- Carries the torque from a gearmotor shaft into a wheel of glass-filled nylon. Rated 6.3 N m, peak 12, in both directions, with frequent reversals.
- Shaft: steel, 12 mm, with one flat that leaves 11 mm, over its last 18 mm.
- The wheel's seat is moulded to suit this part; its boss can take anything up to 26 mm across. Only the 8 mm of the seat next to the web are straight and grip; from there it widens by 0.7° a side toward its mouth, so that the wheel leaves the mould.
- Along the shaft there are 19 mm between the fixed bearing housing and the wheel's web. The part must not touch the housing.
- An M5 screw in the shaft's end clamps the wheel's web against this part.
- Wet grass and fertiliser reach it.
- 16,000 a year, for 8,000 mowers.

The flat is the problem. It is only 6.6 mm wide, and under torque only half of it bears: 6,300 / (0.5 × 3.3 × 2.2 × 18) gives about 96 MPa at its edge at the rated torque, and 184 at the peak. Nylon would creep there, so this piece must be metal and must hand the load on over a larger area.

A hexagon 22 mm across flats does that. Six half-flats of 5.4 mm bring the pressure on the nylon down to about 25 MPa at the 12 N m peak, and 13 at the rated torque. That counts only the 8 mm of the seat that are straight, as the rest stands clear of the hexagon. The corners are rounded to 1.6 mm, so that they don't start cracks in the wheel.

It is 18 mm long, as long as the shaft's flat, and leaves 1 mm to the housing. The section is the same from end to end, which suits pressing and sintering: the flatted bore comes out of the die at size, 0.06 mm over the shaft, with no broaching. Stainless powder avoids plating a porous part.

CAD program (CadQuery, mm):

```python
"""Wheel hub."""

import math
import cadquery as cq

HUB_AF = 22
HUB_L = 18
HUB_CORNER_R = 1.5
SHAFT_D, SHAFT_FLAT = 12, 11


def flatted(d, flat, z0, z1):
    """A shaft with one flat, on its +x side."""
    r = d / 2
    x = flat - r
    y = math.sqrt(r**2 - x**2)
    return (
        cq.Workplane("XY", origin=(0, 0, z0))
        .moveTo(x, -y)
        .lineTo(x, y)
        .threePointArc((-r, 0), (x, -y))
        .close()
        .extrude(z1 - z0)
    )


hub = (
    cq.Workplane("XY")
    .polygon(6, (HUB_AF + 0.06) / math.cos(math.radians(30)))
    .extrude(HUB_L)
    .edges("|Z")
    .fillet(HUB_CORNER_R + 0.1)
    .cut(flatted(SHAFT_D + 0.06, SHAFT_FLAT + 0.06, -1, HUB_L + 1))
)

result = hub
```
